- Upright wall between an autosampler's syringe bay and its electronics. It carries a solenoid valve, from which a glass syringe hangs.
- In mm: x from mid-plane, y rearward, z above bench. Front face y -92.
- Room: x 134 to 181.5, z 22 (floor) to 349.5 (deck).
- Valve: coil 16 across at x 167, z 242.5; M3 at (159, 250.5), (172, 231.5).
- Syringe axis y -106; plunger force 10 N. One dosing step is 48 µm of plunger travel.
- Plunger arm, 8 wide, passes at x 167; with its screw heads it sweeps z 45 to 175.
- Two tube grommets, 10 holes: x 150/166, z 280.
- M3 points: floor x 144/168, y -82; struts of the syringe drive x 141/171, y -76; deck x 156, y -82; side panel y -82, z 110/250.
- Front housing: 2.9 tapping screw from the front, x 146, z 198.
- A later door hooks in at the right edge, z 62/180/302.
- 800 a year.

This wall holds the barrel while a separate drive moves the plunger, so any give between them becomes a dosing error. I fold it from 1.52 mm steel, which is three times as stiff as aluminium.

The foot reaches back 21 mm, under the drive's two struts. The plunger's push then returns through panel, foot and struts and doesn't have to bend the instrument's floor. The syringe hangs 15 mm in front of the sheet's mid-plane: 10 N x 15 mm = 150 N mm. Beside the two tube holes 21 mm of flat sheet remain, with a section modulus of 8.1 mm³, so the stress is at most 19 MPa even without the folded side.

The right edge is folded back 17 mm. It stiffens the wall and takes the side panel's nuts. Three notches there are for the door.

The plunger arm runs in a slot 9 mm wide, 0.5 mm clear on each side, from z 42 to 180. A wider slot would let more splashes through to the electronics. The panel is powder coated.

CAD program (OpenSCAD, mm):

```openscad
// Fluid panel.

$fn = 96;

HALF = 183;
SEAM = -92;
FLOOR = 22;
RIM = 38;
SKIRT = 322;
DECK = 351;
WALL = 4;
SHEET = 1.52;
SIDE = HALF - SHEET;
INSIDE = 176;
FLANGE = 17;
SIDE_SCREWS = [for (z = [110, 250]) [SEAM + 10, z]];  // y, z
DECK_SCREWS = [[156, SEAM + 10]];
PANEL_FOOT = [[144, SEAM + 10], [168, SEAM + 10]];
CLINCH_D = 4.2;
LUG = [146, 198];
CENTRE = [-20, -68];
BAY_R = 150;
BAY_RIGHT = CENTRE[0] + BAY_R + WALL;
TIP_HOLES = [[-15, -81], [15, -81]];
SYRINGE_DRIVE = [156, 5, 42];
SYRINGE = [167, -106];
STRUTS = [for (p = TIP_HOLES) [SYRINGE_DRIVE[0] + p[0], SYRINGE_DRIVE[1] + p[1]]];  // tie the module to the panel that holds the barrel
FINGER = 8;
SELECTOR_Z = 242.5;
SELECTOR_HOLES = [[-8, 8], [5, -11]];
TUBE_HOLES = [[150, 280], [166, 280]];  // x, z
high = DECK - SHEET;
eps = 0.01;


module block(xs, ys, zs) {
    translate([xs[0], ys[0], zs[0]])
        cube([xs[1] - xs[0], ys[1] - ys[0], zs[1] - zs[0]]);
}

module bore(d, z0, z1, at = [[0, 0]]) {
    for (p = at)
        translate([p[0], p[1], z0 - eps])
            cylinder(d = d, h = z1 - z0 + 2 * eps);
}

module window(w, h, r) {
    offset(r = r) square([w - 2 * r, h - 2 * r], center = true);
}

// x, z on the front face; height runs toward -y
module on_front() {
    translate([0, SEAM, 0]) rotate([90, 0, 0]) children();
}

// y, z; height runs toward +x
module on_side() {
    rotate([90, 0, 90]) children();
}

function left(a, b) = [a[1] - b[1], b[0] - a[0]] / norm(b - a);

// Quarter arc of radius r around the centre of the bend at b, from a toward c
function bend(a, b, c, t, r) =
    let (u = left(a, b), v = left(b, c),
         centre = b + 2 * t * (u + v),
         steps = ceil($fn / 4),
         start = atan2(-u[1], -u[0]))
    [for (i = [0 : steps])
        let (angle = start + 90 * i / steps)
        centre + r * [cos(angle), sin(angle)]];

// Section of a sheet with square left-hand bends of inner radius t; the metal lies left of the path.
module folded(path, t) {
    n = len(path) - 1;
    outer = [for (k = [1 : n - 1])
        each bend(path[k - 1], path[k], path[k + 1], t, 2 * t)];
    inner = [for (k = [1 : n - 1])
        each bend(path[k - 1], path[k], path[k + 1], t, t)];
    polygon(concat(
        [path[0]], outer, [path[n]],
        [path[n] + t * left(path[n - 1], path[n])],
        [for (i = [len(inner) - 1 : -1 : 0]) inner[i]],
        [path[0] + t * left(path[0], path[1])]
    ));
}

difference() {
    union() {
        on_side()
            translate([0, 0, BAY_RIGHT + 1])
                linear_extrude(INSIDE - BAY_RIGHT - 1)
                    folded([[SEAM + FLANGE, high], [SEAM, high], [SEAM, FLOOR], [STRUTS[0][1] + 5, FLOOR]], SHEET);
        // starts 1 inside the front sheet, to join it
        translate([0, 0, RIM + 1])
            linear_extrude(SKIRT - RIM - 2)
                folded([[INSIDE - 1, SEAM], [SIDE, SEAM], [SIDE, SEAM + FLANGE]], SHEET);
    }

    for (z = [62, 180, 302])  // notches for the door's hooks
        block([INSIDE + 1, HALF], [SEAM - eps, SEAM + 8], [z - 7, z + 7]);

    on_front() {
        translate([SYRINGE[0], 111, -SHEET - eps])
            linear_extrude(SHEET + 2 * eps)
                window(FINGER + 1, 138, 1);
        bore(16.5, -SHEET, 0, [[SYRINGE[0], SELECTOR_Z]]);
        bore(3.4, -SHEET, 0, [LUG, for (p = SELECTOR_HOLES) [SYRINGE[0] + p[0], SELECTOR_Z + p[1]]]);
        bore(10, -SHEET, 0, TUBE_HOLES);
    }

    on_side() bore(CLINCH_D, INSIDE, HALF, SIDE_SCREWS);
    bore(3.4, FLOOR, RIM, PANEL_FOOT);
    bore(3.6, FLOOR, RIM, STRUTS);
    bore(CLINCH_D, high - SHEET, high, DECK_SCREWS);
}
```
